A raised trim runs along both ends of an operator's desk, and people rest their forearms on it. Two flat cheeks with their inner faces 28 mm apart form its sides; this part closes the top, the nose and the slope under the nose. From the cheeks' upper front corner, the top edge runs 751 mm back, the nose drops 48 mm, and the slope goes on to a point 88 mm back and 120.7 mm down, where a bottom strip begins. The cheeks' corners are rounded to 3.8 mm. It is welded and painted, 240 a year.

One strip can follow all three faces, which leaves no seam on the nose, where hands touch it. It is DC01, 1.9 mm thick and 27.95 mm wide, which fills the gap between the cheeks.

Two bends shape it: 90° at the top of the nose and about 50° at its foot. The inside radius equals the sheet's thickness, so the outside comes to 3.8 mm and lies flush with the cheeks' rounded corners. The welds can then be ground to one surface before painting.

The slope ends 3 mm short of the cheeks' lower corner. That gap takes up bending error. The bottom strip starts 2 mm behind the corner, so the two strips stand 3.4 mm apart at the nearest. That is too wide for a plain weld in 1.9 mm sheet, and none is needed: each strip is welded to the cheeks, and the slot stays open underneath.

The part in CadQuery (millimetres):

```python
"""Trim top. Top, nose and slope of a side trim, between its two cheeks.

x runs back and y up, with the cheeks' upper front corner at (-268, 779); z runs across the strip, from cheek to cheek.
"""

import cadquery as cq

SHEET = 1.9
PLATE_5 = 4.76

CONSOLE_DEPTH = 490
TRIM_W, TRIM_H, TRIM_TOP, TRIM_FRONT, TRIM_NOSE = 31.75, 120.65, 779, -268, (48, 88)
CONSOLE_BACK = CONSOLE_DEPTH + PLATE_5
TRIM_CORNER_LEG = 12
TRIM_BACK = CONSOLE_BACK - TRIM_CORNER_LEG

nose = cq.Vector(TRIM_FRONT, TRIM_TOP - TRIM_NOSE[0])
foot = cq.Vector(TRIM_FRONT + TRIM_NOSE[1], TRIM_TOP - TRIM_H)
slope = (foot - nose).normalized()
toe = foot - slope * 3
inner_toe = toe + cq.Vector(-slope.y, slope.x) * SHEET

result = (
    cq.Workplane("XY")
    .polyline(
        [
            (TRIM_BACK, TRIM_TOP),
            (TRIM_FRONT, TRIM_TOP),
            (nose.x, nose.y),
            (toe.x, toe.y),
            (inner_toe.x, inner_toe.y),
            (nose.x + SHEET, nose.y + SHEET * slope.x / (1 - slope.y)),
            (TRIM_FRONT + SHEET, TRIM_TOP - SHEET),
            (TRIM_BACK, TRIM_TOP - SHEET),
        ]
    )
    .close()
    .extrude(TRIM_W - 2 * SHEET)
    # the bends, inside and outside
    .edges("|Z")
    .filter(lambda e: abs(e.Center().x - TRIM_FRONT - SHEET) < 0.01)
    .fillet(SHEET)
    .edges("|Z")
    .filter(lambda e: abs(e.Center().x - TRIM_FRONT) < 0.01)
    .fillet(2 * SHEET)
)
```
